This piece closes the electronics tower of a toy submarine's sealed hull. An infrared receiver and a status light must see out through it, and a power knob's stem goes in through it.

Datum: x aft from the bow, z up from the hull's axis. The tower is 14.2 wide, x 33 to 68.2, with its rim at z 23.1 and a well of 32.9 x 11.9. The board's top is at z 20.3; two 1.2 mm holes at x 63.1, y ±3.8 are there to set its switch, 5 x 4.5 and up to z 22.6, under the knob. The receiver reaches z 30.4 (x 44.6 to 52.4, 5 wide), the light z 30 at x 42. The stem is 2 mm, at x 63.1, sealed by a 2 x 1.2 O-ring; the knob's skirt, 6 mm across inside and 9.4 outside, turns round it at z 24.45 to 25.5, and the knob's tab, 2.4 wide and out to 6.4 from the stem's axis, must stop at ±35°. Leads pass a notch in the front wall, 6.4 wide at z 16.6, between the teeth of a comb up to z 18; resin is poured there. The outer shell has an opening of 17.9 x 10.3 for the blister.

Outside pressure is 15 kPa, the leak test 30 kPa from within. 100,000 yearly, fresh water.

Clear polycarbonate passes the infrared and the status light, and takes knocks on top of the craft. It is injection moulded in a polished two-plate tool and cemented to the tower.

The lid is 1.2 mm thick and lands on the rim alone. At 15 kPa the water presses it down with about 500 mm² x 0.015 = 7.5 N. The leak test lifts it with 500 x 0.030 = 15 N, and only the cement holds it then: on the rim's flat, 85 x 0.76 = 65 mm², that is 0.23 MPa, far below the several MPa that a cement holds on polycarbonate. A spigot 2 mm deep centres it in the well with 0.07 mm of gap.

The blister is 17.4 x 9.8 mm with a 1.1 mm wall, and leaves 0.9 mm above the receiver. Two pins enter the board's holes, so the switch lines up with the stem.

Round the stem a boss holds a 3.7 mm gland: the 1.2 mm cord has 0.85 mm of room, a squeeze of 29%. Two small stops limit the knob. A tongue hangs into the notch, 0.3 mm clear of the comb, and dams the resin.

The model, in CadQuery:

```python
"""Top dome."""

import math
import cadquery as cq

PORT, STARBOARD = -1, 1
SIDES = (PORT, STARBOARD)
DRAFT = 1
BORE_DRAFT = 0.6
WALL = 1.2
TOP_DOME_X, TOP_DOME_LENGTH, TOP_DOME_WIDTH, TOP_DOME_Z = 46.2, 17.4, 9.8, 32.4
KNOB_X = 63.1
KNOB_TURN = 35
KNOB_STOP_R = 5.5
KNOB_TAB = 1.2
STEM_D = 2
TOWER_X, TOWER_HALF, TOWER_CORNER, TOWER_Z, LID_Z, GLAND_Z = (33, 68.2), 7.1, 3.7, 23.1, 24.3, 25.5
BASIN_FLOOR = 16.6
COMB_SLOT, COMB_PITCH, COMB_TOP = 1, 1.8, 18  # the leads pass the notch through a comb, one pair in each of four slots
GATE_HALF, GATE_LEAN = (3 * COMB_PITCH + COMB_SLOT) / 2, 2
LID_SPIGOT = 2
LID_CLEAR = 0.3
BOARD = 0.8
DRIVE_BOARD_X = 50.6
DRIVE_BOARD_Z = 19.5
DOWEL_AT, DOWEL_D = [(KNOB_X - DRIVE_BOARD_X, side * 3.8) for side in SIDES], 1.2  # two pins of the top dome set the switch under the knob


def tan(degrees):
    return math.tan(math.radians(degrees))


def tower_plan(inset=0.0):
    x0, x1, y = TOWER_X[0] + inset, TOWER_X[1] - inset, TOWER_HALF - inset
    return (
        cq.Sketch()
        .push([((x0 + x1) / 2, 0)])
        .rect(x1 - x0, 2 * y)
        .reset()
        .vertices("<X")
        .fillet(max(2 - inset, 0.5))
        .reset()
        .vertices(">X")
        .fillet(TOWER_CORNER - inset)
        .reset()
    )


def blister(wall=0.0):
    """The clear dome over receiver and status light; with a wall, the room in it."""
    return (
        cq.Workplane("XY", origin=(TOP_DOME_X, 0, TOWER_Z))
        .slot2D(TOP_DOME_LENGTH - 2 * wall, TOP_DOME_WIDTH - 2 * wall)
        .extrude(TOP_DOME_Z - wall - TOWER_Z, taper=DRAFT)
        .faces(">Z")
        .edges()
        .fillet(4.3 - wall)
    )


def tongue():
    """It hangs free in the gate, over the comb, and dams the resin."""
    thickness = WALL + 0.1
    foot = COMB_TOP + LID_CLEAR
    low, high = [GATE_HALF - LID_CLEAR / 2 + (z - BASIN_FLOOR) * tan(GATE_LEAN) for z in (foot, TOWER_Z)]
    drafted = (
        cq.Workplane("XY", origin=(TOWER_X[0] + thickness / 2, 0, TOWER_Z))
        .transformed(rotate=(180, 0, 0))
        .rect(thickness, 8)
        .extrude(TOWER_Z - BASIN_FLOOR, taper=BORE_DRAFT)
    )
    return (
        cq.Workplane("YZ", origin=(TOWER_X[0], 0, 0))
        .polyline([(-low, foot), (low, foot), (high, TOWER_Z), (-high, TOWER_Z)])
        .close()
        .extrude(thickness)
        .intersect(drafted)
    )


top, foot = DRIVE_BOARD_Z + BOARD, TOWER_Z - LID_SPIGOT

lid = (
    cq.Workplane("XY", origin=(0, 0, TOWER_Z))
    .placeSketch(tower_plan())
    .extrude(LID_Z - TOWER_Z)
    .union(blister())
    .union(cq.Workplane("XY", origin=(KNOB_X, 0, LID_Z)).circle(5.7 / 2).extrude(GLAND_Z - LID_Z))
)
for side in SIDES:
    stop = (
        cq.Workplane("XY", origin=(KNOB_X, 0, LID_Z))
        .transformed(rotate=(0, 0, side * KNOB_TURN))
        .moveTo(-KNOB_STOP_R - 0.275, -side * (KNOB_TAB + 1.11))
        .rect(1.65, 2.18)
        .extrude(1.1)
    )
    lid = lid.union(stop)

spigot = (
    cq.Workplane("XY", origin=(0, 0, TOWER_Z))
    .transformed(rotate=(180, 0, 0))
    .placeSketch(tower_plan(WALL + 0.03))
    .extrude(LID_SPIGOT, taper=BORE_DRAFT)
)
spigot_room = (
    cq.Workplane("XY", origin=(0, 0, foot))
    .placeSketch(tower_plan(WALL + 1.03))
    .extrude(LID_SPIGOT, taper=BORE_DRAFT)
)
lid = lid.union(spigot).cut(spigot_room).cut(blister(1.1)).union(tongue())

r = DOWEL_D / 2 - 0.04
for x, y in DOWEL_AT:
    dowel = (
        cq.Workplane("XZ", origin=(DRIVE_BOARD_X + x, y, 0))
        .polyline([
            (0, TOWER_Z),
            (1.35, TOWER_Z),
            (1.3, top + LID_CLEAR),
            (r, top + LID_CLEAR),
            (r, top - 0.35),
            (r - 0.35, DRIVE_BOARD_Z),
            (0, DRIVE_BOARD_Z),
        ])
        .close()
        .revolve(360, (0, 0, 0), (0, 1, 0))
    )
    lid = lid.union(dowel)

# gland for an O-ring 2 x 1.2
gland = (
    cq.Workplane("XZ", origin=(KNOB_X, 0, GLAND_Z))
    .polyline([(0, 0), (3.7 / 2 + 0.25, 0), (3.7 / 2, -0.3), (3.7 / 2, -1.5), (0, -1.5)])
    .close()
    .revolve(360, (0, 0, 0), (0, 1, 0))
)
stem_bore = cq.Workplane("XY", origin=(KNOB_X, 0, TOWER_Z)).circle((STEM_D + 0.2) / 2).extrude(GLAND_Z - TOWER_Z)
lid = lid.cut(gland).cut(stem_bore)

result = lid
```
